- This is the inner cheek of a reel in which a high-pressure water tube winds and unwinds as a robot's shoulder turns.
- Datum: the shoulder axis; 0° is level forward, 90° is up.
- Outer side: a rolled drum, 440 mm outside, 2 mm wall, is joined to it square.
- Inner side: the edge of a rolled sheet guard, radius 233 to 234.6 mm, from −41° to 185°, is joined to it too. The reel hangs on this guard.
- The tube in its sleeve is 12 mm thick. With the arm 53° forward of upright, it makes 1170° of turns, which lie between radii 234 and 269 mm. The arm swings from 75° back to 95° forward; going forward winds the tube tighter. The turns must not slip off anywhere in that swing.
- Spray and garnet dust.
- Needed: 100 a year.

The cheek guides the tube and also ties drum to guard, so it must weld to both and stand wet grit. That points to 304 sheet, 2 mm thick like the drum, laser-cut flat.

An outside diameter of 590 mm would stand 26 mm beyond the outermost turn while the arm leans 53° forward. For the whole swing it is too small. At 75° back the same tube has 128° less to wind round, so its mean radius grows from 252 mm to 252 × 1170 / 1042 = 283 mm. A turn held at radius 240 mm on one side can then swing out to 2 × 283 − 240 = 326 mm on the other, and its outer face to 332 mm, 37 mm past such a rim. So the outside diameter is 700 mm, which stands 18 mm beyond that face. The outer cheek guides the same turns and has only 590 mm. Its designer is asked for 700 mm too, and to lead the incoming tube round the wider rim; until then the turns can slip off on that side. The middle carries nothing, so a 420 mm opening takes out about 2.2 kg. It still leaves an 8 mm lip inside the drum's bore, and the drum can be welded from either side.

The rim runs all round, as nothing has to pass through the cheek there. A notch down to radius 239 mm, just outside the guard, would end 30 mm short of the outermost turn even with the arm 53° forward. The tube could dip in there and catch on the notch's sides as the arm turns. The cut edges are broken 0.3 mm on the brush, because hands and tube both touch them.

The model, in CadQuery:

```python
"""Shoulder reel ring."""

import cadquery as cq

EDGE_BREAK = 0.3  # off the cut edges that a hand meets

REEL_T = 2
SHOULDER_REEL = (700, 440, 420)  # outside, drum, opening


result = (
    cq.Workplane("XY")
    .circle(SHOULDER_REEL[0] / 2)
    .circle(SHOULDER_REEL[2] / 2)
    .extrude(REEL_T)
    .edges("%CIRCLE")
    .chamfer(EDGE_BREAK)
)
```
